- Part of a pair that connects a hydraulic lift cylinder to a lifting link, one on each side of the link.
- Link: steel hollow section, 140 high and 70 wide. Datum: the cylinder's pin, 105 below the link's centre line.
- Pin: 40 mm, shared by both of the pair. Its 80 mm head is held by two M8 screws, 31 each side of the pin along the link.
- Cylinder: comes from the rear, 13° to 19° below the link's line. Its rod eye is 64 across and 68 wide. The barrel is 75 across, and its front end comes within 44 mm of the pin when closed.
- Force: 56 kN per cylinder, pushing towards the link.
- Grit and water. 160 a year.

The barrel, 75 across, is wider than the 70 mm between the lugs, so it can't go in between them. The rear edge below the link is therefore cut back steeply beside the pin, while the front edge slopes out to the link and spreads the force.

The lug is 12 mm S355, laser-cut. It overlaps the link's side by up to 260 × 100 mm, which gives a long weld for its 28 kN. All corners have a 30 mm radius.

The pin's seat is bored after welding, through both lugs in line, to 40.25 with a 1 mm lead-in on each face. On the 10 mm of land that remains, 28 kN makes 70 MPa. Below the pin 28 mm of metal is left.

Each lug has both M8 threads, so one shape serves either side and the pin can go in from outside.

The model, in CadQuery:

```python
"""Cylinder lug. Its origin is the pin."""

import cadquery as cq

SIDES = (-1, 1)
EDGE_BREAK = 0.3  # on cut edges that a hand meets; small round holes only lose their burr
PLATE_T = 12
PIN_SCREW_R = 31
PIN_HOLE = 40.25
PIN_LEAD = 1  # chamfer at both mouths of a pin's seat

lug = (
    cq.Workplane("XZ")
    .polyline([(-130, 135), (-130, 60), (-45, -48), (30, -48), (46, 12), (130, 60), (130, 135)])  # cut back for the cylinder's gland
    .close()
    .extrude(PLATE_T / 2, both=True)
    .edges("|Y")
    .fillet(30)
    .faces("|Y")
    .edges()
    .chamfer(EDGE_BREAK)
)

# The two M8 that hold the head of a pivot pin.
lug = (
    lug.faces("<Y")
    .workplane(origin=(0, 0, 0))
    .pushPoints([(s * PIN_SCREW_R, 0) for s in SIDES])
    .hole(8)
)

# Bored in line after welding, with a lead-in on both faces.
lug = (
    lug.faces("<Y")
    .workplane(origin=(0, 0, 0))
    .pushPoints([(0, 0)])
    .hole(PIN_HOLE)
    .edges(cq.selectors.RadiusNthSelector(1))  # next in size after the screw holes
    .chamfer(PIN_LEAD)
)

result = lug
```
